This is the turning outer half of a drone motor; heights are from the motor's mounting face. It carries a magnet ring, 91 mm outside and from 12.5 to 34 mm high, over a winding that reaches 36 mm; it sits on a 12.04 mm shaft against a shoulder at 37.5 mm, and presents a flat at 46.5 mm to two folding blades, whose M6 screws stand 28 mm either side of the axis. At 4,300 rpm each blade pulls outward on that flat with 1.2 kN, the torque is 5.7 N m, and the winding needs cooling air. Make 1,600 a year.

Round, true and light: I turn it from 6061, then mill the roof. The ring sits in a 91.04 mm bore against a shoulder, bonded, inside a wall of about 1.5 mm. The shaft is a press fit in a 12 mm bore.

The roof is 9 mm thick, and the blade screws thread straight into it. Torque therefore goes from magnets to blades within this one piece, not through the press fit. Six windows between 4 mm spokes let air out over the winding. Two spokes swell into 17 mm bosses for the screws.

Each of those spokes takes 1,200 N on 4 x 9 mm, 33 MPa. The pull acts at the top face, 4.5 mm off the spoke's middle, and bending may add 100 MPa. 6061-T6 yields at about 275. The roof's underside clears the winding by 1.5 mm.

The model, in OpenSCAD:

```openscad
// Motor bell.

$fn = 192;
eps = 0.01;

blade_pivot = 28;                   // from the shaft
bell_top = 46.5;
ring_z = 12.5;
ring_h = 21.5;
bell_r = 47;
bell_roof = 37.5;
bell_profile = [
    [45.52, 12.3], [45.82, 12], [bell_r, 12], [bell_r, 38], [46, 39], [46, 42], [41.5, bell_top], [6, bell_top],
    [6, bell_roof + 0.5], [6.5, bell_roof], [44, bell_roof], [44, ring_z + ring_h], [45.52, ring_z + ring_h]
];
pivots = [[-blade_pivot, 0], [blade_pivot, 0]];

// Windows with round corners between the spokes of a wheel.
module sectors(inner, outer, count, spoke, radius, bosses = [], boss_r = 0) {
    offset(r = radius)
        offset(r = -radius)
            difference() {
                circle(r = outer);
                circle(r = inner);
                for (i = [0 : count - 1])
                    rotate(i * 360 / count)
                        translate([outer / 2 + 1, 0])
                            square([outer, spoke], center = true);
                for (p = bosses)
                    translate(p)
                        circle(r = boss_r);
            }
}

module motor_bell() {
    difference() {
        rotate_extrude()
            polygon(bell_profile);

        // cooling windows
        translate([0, 0, bell_roof - eps])
            linear_extrude(height = bell_top - bell_roof + 2 * eps)
                sectors(13, 41, 6, 4, 3.2, pivots, 8.5);

        for (p = pivots)
            translate([p[0], p[1], bell_roof - 1])
                cylinder(h = bell_top - bell_roof + 2, d = 6);
    }
}

motor_bell();
```
